This piston works the lock of a robot tool changer. Positions are along the axis from the mating face, in mm, with the piston locked; it moves 8 mm forward to unlock.

1. Cylinder: 26 bore, floor at −6, which stops it unlocked.
2. Rear stop: a flat 15 across at −26.3, with a hole 9 across in its middle, down to −28.8, for the screw's head. Round the flat, a 24.2 recess reaches −25.5.
3. Seal: O-ring 23 × 1.5, low drag. Through the whole stroke it must stay between −8.05 and −18.9, clear of the air holes.
4. Lock spring: 20 outside, 51 N, seated at −23.5.
5. A bush, 15.6 across, reaches back to −15.
6. The steel stem is 8.95 across and ends at −25. An M4 × 8 screw with a 7.6 head holds it from behind. An O-ring 4.5 × 1, sunk in the stem's end, seals on the piston round the screw.
7. Air: up to 7 bar on either side.
8. Life: a million changes. Yearly need: 1,500.

The stem is guided elsewhere, so the piston only has to seal and carry force. Aluminium 6061-T6 keeps the moving mass low, and hard anodising resists wear. It is turned in two chuckings, with groove, spring seat and stem register in the first so that they run true.

The land is 25.85 mm, just clear of the bore. Its groove leaves 1.35 mm for the 1.5 mm cord, a 10% squeeze, and sits at −17.6 so that the ring keeps off both air holes.

A deep 21 mm pocket takes the spring and lets the piston pass over the bush. The ends are necked to 23.5 mm so that air gets round them. A 14 mm stop at the rear keeps the rest of the face open to the unlock air.

The section to watch is the 1.3 mm web between stem and screw head, which carries the pull when a tool is on. At 7 bar it shears with 380 / (π × 7.6 × 1.3) = 12 MPa, but it also bends, so its life is to be tested.

CAD program (OpenSCAD, mm):

```openscad
// Piston.

$fn = 96;

eps = 0.01;

EDGE = 0.3;  // broken edges and lead-ins
BODY_L = 24.5;
CYLINDER_FLOOR_Z = -6;
STROKE = 8;
ROD_BORE = 9;
SPRING_POCKET_D = 21;
GROOVE_W = 2;
PILOT_H = 2.7;
STOP_ROOM = [15, 4.5];  // its floor stops the piston
PISTON_D = 25.85;  // the bush keeps it off the cylinder's wall
PISTON_REAR_Z = -BODY_L + PILOT_H - STOP_ROOM[1];
PISTON_FRONT_Z = CYLINDER_FLOOR_Z - STROKE;
PISTON_LAND = [-19.8, -15.4];
PISTON_NECK_D = 23.5;  // air passes round both ends
PISTON_STOP = [14, 1.3];  // leaves the rear face open to the air: diameter and height
PISTON_GROOVE_D = 23.3;
PISTON_GROOVE_Z = -17.6;  // its middle
PISTON_SEAT_Z = -23.5;  // of the spring
STEM_END_Z = -25;
CAM_SCREW_HOLE = 4.3;

rim = PISTON_D / 2;
neck = PISTON_NECK_D / 2;
root = PISTON_GROOVE_D / 2;
pocket = SPRING_POCKET_D / 2;
register = ROD_BORE / 2;
land_rear = PISTON_LAND[0];
land_front = PISTON_LAND[1];
groove_rear = PISTON_GROOVE_Z - GROOVE_W / 2;
groove_front = PISTON_GROOVE_Z + GROOVE_W / 2;
stop = PISTON_STOP[0] / 2;
back = PISTON_REAR_Z + PISTON_STOP[1];

module body_profile() {
    polygon([
        [0, PISTON_REAR_Z], [stop, PISTON_REAR_Z], [stop, back],
        [neck - EDGE, back], [neck, back + EDGE], [neck, land_rear],
        [rim - EDGE, land_rear], [rim, land_rear + EDGE],
        [rim, groove_rear], [root, groove_rear], [root, groove_front], [rim, groove_front],
        [rim, land_front - EDGE], [rim - EDGE, land_front], [neck, land_front],
        [neck, PISTON_FRONT_Z - EDGE], [neck - EDGE, PISTON_FRONT_Z], [0, PISTON_FRONT_Z]
    ]);
}

// Spring seat, the stem's register and the screw's hole
module bore_profile() {
    polygon([
        [-eps, PISTON_FRONT_Z + eps], [pocket + EDGE, PISTON_FRONT_Z + eps],
        [pocket + EDGE, PISTON_FRONT_Z], [pocket, PISTON_FRONT_Z - EDGE], [pocket, PISTON_SEAT_Z],
        [register + EDGE, PISTON_SEAT_Z], [register, PISTON_SEAT_Z - EDGE], [register, STEM_END_Z],
        [CAM_SCREW_HOLE / 2, STEM_END_Z], [CAM_SCREW_HOLE / 2, PISTON_REAR_Z - eps],
        [-eps, PISTON_REAR_Z - eps]
    ]);
}

module piston() {
    rotate_extrude()
        difference() {
            body_profile();
            bore_profile();
        }
}

piston();
```
